Two ties on opposite sides hold a coolant pump's stack of thin round casings against its head. Design the tie. Heights are from the plane on which the pump stands; nothing may go below it.

- The stack is 84 mm across. Its bottom edge has a 6 mm radius down to a flat underside at 1.7 mm, with a slot 22.6 mm wide, 33.1 to 35.05 mm from the axis.
- At the top an M5 x 20 cap screw, put in from below with two disc springs of 10 mm diameter, pulls on a stainless sleeve, 10.5 mm across and 8 mm long. The sleeve is joined to the tie; its centre is 42.3 mm from the axis at 272.5 mm, and it leans 7°, lower end outward, so that the key passes the stack.
- The head has a 13 mm wide groove for sleeve and screw. Its 100 mm spigot begins at 279 mm.
- Steady pull: 850 N per tie.
- The pump passes a 101 mm hole.
- Coolant at 0 to 80 °C. 20,000 ties a year.

Between the 84 mm stack and the 101 mm hole there are 8.5 mm a side, so the tie is a flat strap that lies on the wall. It is stamped from 1.2 mm stainless 304, 22 mm wide, and curved across its width to fit the stack. Over both straps the pump measures 86.4 mm. The leaning sleeves stand out further: 2 x (42.3 + 4 sin 7° + 5.25 cos 7°) = 96 mm, which leaves 2.5 mm a side in the hole.

At the top a fork, 10.5 mm wide and 35 mm deep, takes the sleeve, which is welded in. Below the sleeve some 27 mm stay open for springs, screw head and key. The two prongs keep 11.5 x 1.2 mm together, the weakest straight section: 850 / 13.8 = 62 MPa.

At the bottom the strap follows the stack's 6 mm radius and runs inward at 25°. Under pull such a sloping hook would slide off the round edge. Its end therefore turns up into a lip, which bears on the outer edge of the slot. The lip's inside bend radius is 1.2 mm, one thickness. Whether the hook keeps its shape at 850 N is to be proved in a pull test.

CAD program (OpenSCAD, mm):

```openscad
// Strap.

$fn = 96;

STACK_D = 84;
INLET_R = 6;
INLET_Z = 1.7;
STRAP_W = 22;
STRAP_T = 1.2;
STRAP_TOP = 276.5;
HOOK_SLOPE = 25;
LIP_R = 34.8;
LIP_TOP = 5;
EYE_D = 10.5;
FORK_L = 35;

R = STACK_D / 2;
HOOK_Z = INLET_Z + INLET_R * (1 - tan(45 - HOOK_SLOPE / 2));
LIP_Z = HOOK_Z - (R - LIP_R) * tan(HOOK_SLOPE);

// centres of the two bends, and the angle at which one passes into the other
HOOK_C = [R - INLET_R, INLET_Z + INLET_R];
LIP_C = [LIP_R + STRAP_T, LIP_Z + STRAP_T * tan(45 + HOOK_SLOPE / 2)];
BEND = HOOK_SLOPE - 90;

function polar(r, angle) = [r * cos(angle), r * sin(angle)];

function arc(centre, r, from, to, steps = 24) =
    [for (k = [0 : steps]) centre + polar(r, from + (to - from) * k / steps)];

module sheet() {
    polygon(concat(
        // outer face, from the top down to the lip
        [[R + STRAP_T, STRAP_TOP]],
        arc(HOOK_C, INLET_R + STRAP_T, 0, BEND),
        arc(LIP_C, 2 * STRAP_T, BEND, -180),
        [[LIP_R - STRAP_T, LIP_TOP]],
        // inner face, back up
        [[LIP_R, LIP_TOP]],
        arc(LIP_C, STRAP_T, -180, BEND),
        arc(HOOK_C, INLET_R, BEND, 0),
        [[R, STRAP_TOP]]
    ));
}

// a fork for the eye and its screw
module fork() {
    hull()
        for (side = [-1, 1])
            translate([0, 0, STRAP_TOP + side * (FORK_L - EYE_D / 2)])
                rotate([0, 90, 0])
                    cylinder(d = EYE_D, h = STACK_D);
}

difference() {
    intersection() {
        rotate([0, 0, -45])
            rotate_extrude(angle = 90, $fn = 360)
                sheet();
        cube([2 * STACK_D, STRAP_W, 3 * STRAP_TOP], center = true);
    }
    fork();
}
```
